A spray valve sits in a printed nylon housing. To free or push in its hose, a fitter reaches through an opening in the housing's wall. The opening needs a cover.

- Datum: the opening's centre. It is 22 mm wide and 28 mm high, in a flat wall 1.4 mm thick.
- Around it are four pilot holes for 2.2 mm tapping screws, at 15 mm to each side and 18 mm up and down.
- The wall ends 22 mm to the right of the centre.
- It must keep splashed moss-killing solution out; there is no pressure behind it.
- The fitter should find its place by feel, as the housing hangs under an aircraft.
- It is removed a few times a year.
- Yearly need: 40.

The cover carries no load, so the thinnest plate that stays flat will do. It is printed in PA12 like the housing, since 40 a year pay for no tool.

The plate is 38 x 44 mm and 1.6 mm thick. That overlaps the opening by 8 mm all round, room for the screws and a long path for splashes, and ends 3 mm short of the wall's edge. The corners have a 3 mm radius.

On its back is a raised block, 21.4 x 27.4 mm and as thick as the wall. It drops into the opening with 0.3 mm of play on each side, holds the cover while the first screw goes in, and fills the opening flush with the inside.

Four 2.5 mm holes let the 2.2 mm screws pass freely.

The model, in FreeCAD:

```python
"""Valve hatch."""

import FreeCAD as App
import Part
from FreeCAD import Vector

BOX_WALL = 1.4
HATCH = (38, 44)
HATCH_SCREWS = (30, 36)
HATCH_T = 1.6


def make_valve_hatch():
    """Behind it the feed tube is pushed into its fitting, and freed."""
    width, height = HATCH
    hatch = Part.makeBox(width, height, HATCH_T, Vector(-width / 2, -height / 2, 0))
    corners = [e for e in hatch.Edges if e.BoundBox.ZLength > HATCH_T / 2]
    hatch = hatch.makeFillet(3, corners)

    dx, dy = HATCH_SCREWS
    holes = [
        Part.makeCylinder(1.25, HATCH_T + 2, Vector(x, y, -1))
        for x in (-dx / 2, dx / 2)
        for y in (-dy / 2, dy / 2)
    ]
    hatch = hatch.cut(holes)

    plug = Part.makeBox(21.4, 27.4, BOX_WALL, Vector(-21.4 / 2, -27.4 / 2, -BOX_WALL))
    return hatch.fuse(plug).removeSplitter()


result = make_valve_hatch()
Part.show(result)
```
